The steel base of a palletizing cell stands on levelling feet. At the front, each foot hangs from a lug at the open end of a side rail, and this part joins the lug to the rail.

- Rail: steel box section 63.5 wide, 101.6 high, wall 4.76 mm, outer corners of about 7 mm radius, cut square.
- Lug: steel plate 15.9 mm thick and 60 mm wide at its root, level, centred on the rail. Its underside lies 7.6 mm above the rail's lower face.
- The foot's stud stands 38 mm in front of the lug's root and carries up to about 2 kN, up or down.
- It must close the rail's end and not stand out past its sides.
- Indoor use, dry floor.
- 200 a year.

The foot's load acts 38 mm out, so the lug's root sees 2 kN × 38 mm = 76 N m. Over the lug's 15.9 mm thickness that is a pull and a push of about 4.8 kN. A thin cover would bend if it had to carry this across the opening. It hardly has to: the lug's root is 60 mm wide and the rail's side walls are 54 mm apart inside, so the force goes nearly straight into the walls.

I therefore use a flat plate of the rail's own thickness, 4.76 mm S235, which welds well to both neighbours. It measures 61.5 × 99.6 mm, 1 mm inside the rail on every side, which leaves a step for the weld and keeps it within the outline. The corners have a 6 mm radius to follow the rail. The laser cuts it complete, with a 5 mm hole 30 mm above the middle.

The part in build123d (millimetres):

```python
"""Rail cap."""

from dataclasses import dataclass
from functools import cache
from build123d import *

PITCH = {2.5: 0.45, 3: 0.5, 4: 0.7, 5: 0.8, 6: 1.0, 8: 1.25, 10: 1.5, 12: 1.75, 16: 2.0}
TAP_DRILL = {2.5: 2.05, 3: 2.5, 4: 3.3, 5: 4.2, 6: 5.0, 8: 6.8, 10: 8.5, 12: 10.2, 16: 14.0}
DRILL_POINT = 0.3  # height of a 118 degree point over the diameter
LEAD_IN = 0.5
UP = (0, 0, 1)
RIGHT, LEFT = (1, 0, 0), (-1, 0, 0)


@dataclass(frozen=True)
class Drilling:
    """A hole from its mouth along a direction. m: tapped, `depth` of thread. sink: countersink. bore: counterbore (diameter, depth)."""

    at: tuple
    along: tuple
    d: float
    depth: float
    m: float = 0
    pitch: float = 0
    blind: bool = False
    sink: float = 0
    bore: tuple = ()
    reamed: bool = False


def tapped(at, along, m, depth, blind=True, **more):
    return Drilling(tuple(at), tuple(along), TAP_DRILL[m], depth, m, PITCH[m], blind, **more)


def drilled_depth(hole):
    return hole.depth + 3 * hole.pitch * hole.blind


def drill(holes):
    """Cuts the holes from the part that is being built."""
    cutters = []
    for hole in holes:
        r, end = (hole.m or hole.d) / 2, drilled_depth(hole)
        if hole.sink and hole.bore:
            wide, seat = hole.bore
            side = [(wide / 2, 0), (wide / 2, seat - DRILL_POINT * (wide - hole.sink)), (hole.sink / 2, seat), (r, seat + hole.sink / 2 - r)]
        elif hole.sink:
            side = [(hole.sink / 2 + LEAD_IN, -LEAD_IN), (r, hole.sink / 2 - r)]
        elif hole.bore:
            side = [(hole.bore[0] / 2, 0), (hole.bore[0] / 2, hole.bore[1]), (r, hole.bore[1])]
        else:
            side = [(r, 0)]
        side.append((r, hole.depth))
        if hole.m and hole.blind:
            side += [(hole.d / 2, hole.depth), (hole.d / 2, end)]
        outline = [(0, side[0][1]), *side, (0, end + DRILL_POINT * hole.d * hole.blind)]
        cutters.append(Plane(hole.at, z_dir=hole.along).location * Solid.revolve(section(outline), 360, Axis.Z))
    add(cutters, mode=Mode.SUBTRACT)


def section(points):
    """Half section of a round piece, from (radius, z) corners."""
    return Face(Wire.make_polygon([(r, 0, z) for r, z in points]))


def outline_on(plane, points):
    return Face(Wire.make_polygon([plane.from_local_coords(p) for p in points]))


@dataclass(frozen=True)
class Panel:
    """A flat face of a sheet piece. Corners are (x, y) or (x, y, radius); holes and reamed holes (x, y, d); taps (x, y, thread)."""

    outline: tuple
    holes: tuple = ()
    taps: tuple = ()
    windows: tuple = ()
    flanges: tuple = ()
    reamed: tuple = ()


@dataclass(frozen=True)
class Sheet:
    t: float
    panel: Panel
    radius: float = 0


def oblong(x0, x1, y0, y1, near=0, far=None):
    far = near if far is None else far
    return ((x0, y0, near), (x1, y0, near), (x1, y1, far), (x0, y1, far))


def cornered(points):
    """A face from corners, each rounded if it has a radius."""
    face = Face(Wire.make_polygon([p[:2] for p in points]))
    for x, y, radius in (p for p in points if len(p) > 2 and p[2]):
        face = face.fillet_2d(radius, [face.vertices().sort_by_distance((x, y, 0))[0]])
    return face


def bend_frames(sheet, flange):
    """The frame at the start of a bend, the bend's axis in it, and the frame of the flange beyond."""
    start = Pos(*flange.at) * Rot(0, 0, flange.way - 90)
    z = sheet.t + sheet.radius if flange.angle > 0 else -sheet.radius
    return start, Axis((0, 0, z), RIGHT if flange.angle > 0 else LEFT), start * Pos(0, 0, z) * Rot(flange.angle, 0, 0) * Pos(0, 0, -z)


def panels(sheet, panel=None, frame=Location()):
    panel = panel or sheet.panel
    yield panel, frame
    for flange in panel.flanges:
        yield from panels(sheet, flange.panel, frame * bend_frames(sheet, flange)[2])


def sheet_drillings(sheet):
    return ([tapped(Plane(frame).from_local_coords((x, y, 0)), Plane(frame).z_dir, m, sheet.t, blind=False) for panel, frame in panels(sheet) for x, y, m in panel.taps]
            + [Drilling((x, y, 0), UP, d, sheet.t, reamed=True) for x, y, d in sheet.panel.reamed])


@cache
def make_sheet(sheet):
    with BuildPart() as piece:
        for panel, frame in panels(sheet):
            with BuildSketch(Plane(frame)):
                add(cornered(panel.outline))
                for x, y, d in panel.holes:
                    with Locations((x, y)):
                        Circle(d / 2, mode=Mode.SUBTRACT)
                for window in panel.windows:
                    add(cornered(window), mode=Mode.SUBTRACT)
            extrude(amount=sheet.t, dir=Plane(frame).z_dir)
            for flange in panel.flanges:
                start, axis, _ = bend_frames(sheet, flange)
                edge = outline_on(Plane.XZ, [p[:2] for p in oblong(-flange.width / 2, flange.width / 2, 0, sheet.t)])
                add(frame * start * Solid.revolve(edge, abs(flange.angle), axis))
        if holes := sheet_drillings(sheet):
            drill(holes)
    return piece.part


@dataclass(frozen=True)
class Bar:
    """A sawn length along z: "rect", "box" or "channel", w along x and h along y."""

    kind: str
    w: float
    h: float
    length: float
    wall: float = 0
    holes: tuple = ()


BASE_FRONT, BASE_BACK = -845, 725
RAIL = Bar("box", 63.5, 101.6, BASE_BACK - BASE_FRONT, 4.76)
RAIL_CAP = Sheet(4.76, Panel(oblong(-RAIL.w / 2 + 1, RAIL.w / 2 - 1, -RAIL.h / 2 + 1, RAIL.h / 2 - 1, 6), holes=((0, 30, 5),)))

result = make_sheet(RAIL_CAP)
```
